Datum: the top of the base plate, on the tower's centreline.
- The part is the front wall of a welded tower that carries a swinging basket boom.
- Two hinge lugs join its front face, 340 mm wide and 60 mm thick, centred at heights 69 and 691 mm. Their pin axis is 200 mm ahead of that face.
- Two 16 mm side plates meet its rear face, 260 mm apart over their outsides. A 10 mm top plate lies at heights 800 to 810 mm.
- Loads: the boom pulls the upper lug forward and pushes the lower one back, with about 240 kN each.
- A slewing cylinder, 108 mm across, works beside the tower at height 380 mm. Close behind this wall its inner edge comes to 164 mm from the centreline. It is on the left on one tower and on the right on the other.
- 24 a year, painted, for wet tunnels.

Both lugs are 340 mm wide, so the wall is 360 mm wide and leaves 10 mm beyond each end for the weld. It stands 810 mm high, from the base plate to the upper face of the top plate. I cut it from 30 mm S355.

The side plates meet it behind the lugs' roots, so the 240 kN passes through the wall into them and doesn't have to bend a wide free panel.

The slewing cylinder would come too close to a straight edge at 180 mm. A notch 40 mm deep and 160 mm high moves the edge in to 140 mm there, 24 mm clear of the barrel. I cut one on each side, so that the same plate fits both towers. The notches' inner corners have a 20 mm radius, since this plate is in the path of the boom's load.

The model, in CadQuery:

```python
"""Tower face. The origin is on the lugs' pin axis, 700 mm above the top of the base plate; x points forward and z up."""

import cadquery as cq

ROOT_FACE = -200
YOKE_DECK = -700
TOWER_TOP = 100
SLEW_Z = -320

plate = (
    cq.Workplane("YZ", origin=(ROOT_FACE - 30, 0, (YOKE_DECK + TOWER_TOP + 10) / 2))
    .rect(360, TOWER_TOP + 10 - YOKE_DECK)
    .extrude(30)
)

windows = (
    cq.Workplane("YZ", origin=(ROOT_FACE - 30, 0, SLEW_Z))
    .pushPoints([(-170, 0), (170, 0)])
    .rect(60, 160)
    .extrude(30)
)

# The windows are open at the plate's sides, so only their inner corners are round
result = plate.cut(windows).edges("|X and (not <Y) and (not >Y)").fillet(20)
```
